A track gearmotor sits in a port of a pool robot's sealed motor block. You're designing what closes that port, holds the motor and lets its shaft out, watertight at 2 m. Each robot has two: 60,000 a year.

Datum: the shaft's axis and the gearbox's face, heights outward. The gearbox has a centring boss 22 across and 2.5 high. A steel plate, 1.5 thick and 40 across, is screwed on its face; four screw heads, 5.6 across and 2.4 high, stand on the plate on a 28 circle. Ribs in the port support the plate from behind. The port's bore is 40.5 at its mouth, and its flat face is at 3.5, with four screw bosses on a 55 circle, at the same angles as the heads. The shaft is 8 mm, with two lip seals: 8 × 16 × 5 inside, 8 × 18 × 5 outside. A turning pinion starts at 15. The motor's peak torque is 2 N m.

Glass-filled PP is stiff enough to hold a seal seat and indifferent to chlorine, so a single moulding is flange, clamp and seal carrier together.

A 40.2 mm spigot reaches down to the plate, to clamp it against the port's ribs. A plain spigot that ended on the plate, at 1.5, would only touch: its 2 mm and the plate's 1.5 just fill the 3.5 between the port's face and its ribs, so a tenth of tolerance would leave either the plate loose or the flange off its face. The spigot therefore ends at 1.7 and carries four pointed crush ribs between the pockets, 4 long and 0.4 high, which the flange's screws flatten by some 0.2. That leaves 0.2 for tolerance either way. Flattened to 0.3 wide, the ribs bear on 4.8 mm² in all; at some 100 MPa that takes 480 N, or 120 N a screw. The plate then needs no screw into the block. Four blind pockets, 5.8 wide, fit over the screw heads and keep the gearbox from turning: 2 N m at 14 mm is 143 N, or 36 N a head. As the pockets are blind, water has no way along the screws.

The flange is 4 thick and takes four screws. Its O-ring groove is 1.95 deep, which squeezes a 2.5 mm cord by 22%.

Both seals sit in a stepped seat from 4 to 14, inside a tube 22.4 across that ends at 14.8, just short of the pinion. The smaller seal goes in first, and each has its own shoulder.

The part in build123d (millimetres):

```python
"""Motor mount. Closes a port of the housing, and clamps the gearbox's plate; the gearbox's face lies on z = 0. Blind pockets key the heads of the gearbox's screws."""

import math
from build123d import *

DRAFT = 0.6  # degrees, on deep walls and bosses
SLOPE = math.tan(math.radians(DRAFT))
UP, DOWN = (0, 0, 1), (0, 0, -1)
SMALL_CLEAR = 3.4
PORT_FACE = 3.5
PORT_R = 20.2
PORT_SCREW_R = 27.5
PORT_RING_R = 22.25
MOUNT_T = 4
GEARBOX_BOSS = 22
GEARBOX_PCD = 28
MOTOR_PLATE_T = 1.5
SPIGOT_END = 1.7  # clear of the plate, which only the crush ribs touch
CRUSH_H = 0.4  # the flange's screws flatten the ribs by half of this
BOSS_H = 2.5
SEAL_ODS = (16, 18)
SEAL_W = 5
SEAL_LAND = 2.5
MOUNT_SEAL_Z = 4


def polar(r, degrees):
    return r * math.cos(math.radians(degrees)), r * math.sin(math.radians(degrees))


def level(z):
    return Plane.XY.offset(z)


def outline(points, plane=Plane.XY):
    """A polygon; a point with a third number is rounded to that radius."""
    corners = [p[:2] for p in points]
    if sum(a[0] * b[1] - a[1] * b[0] for a, b in zip(corners, corners[1:] + corners[:1])) < 0:
        corners.reverse()
    with BuildSketch(plane) as shape:
        Polygon(*corners, align=None)
        for x, y, r in (p for p in points if len(p) == 3):
            fillet(shape.vertices().sort_by_distance((x, y, 0))[0], r)
    return shape.sketch


def oblong(x0, x1, y0, y1, r, plane=Plane.XY, inset=0):
    """A rectangle with round corners, made smaller all round by inset."""
    with BuildSketch(plane) as shape:
        with Locations(((x0 + x1) / 2, (y0 + y1) / 2)):
            Rectangle(abs(x1 - x0) - 2 * inset, abs(y1 - y0) - 2 * inset)
        if r:
            fillet(shape.vertices(), r - inset)
    return shape.sketch


def prism(shape, way):
    return Solid.extrude(shape.faces()[0], way)


def rod(at, way, d, long):
    return Solid.make_cylinder(d / 2, long, Plane(at, z_dir=way))


def post(tip, way, d, long):
    """A drafted boss: d across at its tip, and wider toward its root, which lies along way."""
    return Solid.make_cone(d / 2, d / 2 + long * SLOPE, long, Plane(tip, z_dir=way))


def spun(points):
    """The solid of revolution about z of an outline in radius and height."""
    return Solid.revolve(outline(points, Plane.XZ).faces()[0], 360, Axis.Z)


def around(shape, count, start=0):
    return [shape.rotate(Axis.Z, start + 360 * k / count) for k in range(count)]


def port_screws():
    return [polar(PORT_SCREW_R, a) for a in (45, 135, 225, 315)]


def seal_pocket(z, gap=0):
    """The stepped seat of two lip seals, from z up: each has a shoulder, a straight H8 land and a lead-in."""
    (inner, outer), step = (d / 2 for d in SEAL_ODS), z + SEAL_W + gap
    seat = lambda r, low: [(r, low), (r, low + SEAL_LAND), (r + 0.04, low + SEAL_W - 0.6)]
    return spun([(0, z - 8), (5, z - 8), (5, z), *seat(inner, z), (inner + 0.3, step), *seat(outer, step), (outer + 0.4, step + SEAL_W + 0.8), (outer + 0.4, step + SEAL_W + 2), (0, step + SEAL_W + 2)])


top, dish, tube = PORT_FACE + MOUNT_T, MOTOR_PLATE_T + 4.6, MOUNT_SEAL_Z + 2 * SEAL_W + 0.8
groove = [(PORT_RING_R + dr, PORT_FACE + dz) for dr, dz in ((-1.7, -1), (1.7, -1), (1.6, 1.95), (-1.6, 1.95))]
with BuildPart() as mount:
    add(post((0, 0, top), DOWN, 2 * PORT_RING_R + 7.5, MOUNT_T).fuse(*[post((x, y, top), DOWN, 9, MOUNT_T) for x, y in port_screws()]))
    revolve(outline([(0, SPIGOT_END), (PORT_R - 0.6, SPIGOT_END), (PORT_R - 0.1, SPIGOT_END + 0.5), (PORT_R - 0.08, PORT_FACE + 1), (0, PORT_FACE + 1)], Plane.XZ), Axis.Z)  # spigot
    crush_rib = outline([(0, SPIGOT_END - CRUSH_H), (0.6, SPIGOT_END + CRUSH_H), (-0.6, SPIGOT_END + CRUSH_H)], Plane.YZ.offset(15))  # its upper half lies in the spigot
    add(around(prism(crush_rib, (4, 0, 0)), 4))  # between the pockets
    add(Solid.make_cone(18.4, 20, top - dish + 0.1, level(dish)), mode=Mode.SUBTRACT)
    add(post((0, 0, tube), DOWN, SEAL_ODS[1] + 4.4, tube - dish + 1))
    add(around(prism(oblong(SEAL_ODS[1] / 2 + 0.5, PORT_R + 1, -4.2, 4.2, 0, level(dish - 0.1)), (0, 0, top - dish + 0.1)), 4, 45))  # over the pockets
    revolve(outline(groove, Plane.XZ), Axis.Z, mode=Mode.SUBTRACT)  # for a 2.5 mm O-ring
    add([seal_pocket(MOUNT_SEAL_Z), rod((0, 0, 0), UP, GEARBOX_BOSS + 0.2, BOSS_H + 0.2)], mode=Mode.SUBTRACT)
    add(around(prism(oblong(9.8, GEARBOX_PCD / 2 + 3, -2.9, 2.9, 1.5), (0, 0, MOTOR_PLATE_T + 2.6)), 4, 45), mode=Mode.SUBTRACT)
    add([rod((x, y, 0), UP, SMALL_CLEAR, top + 1) for x, y in port_screws()], mode=Mode.SUBTRACT)

result = mount.part
```
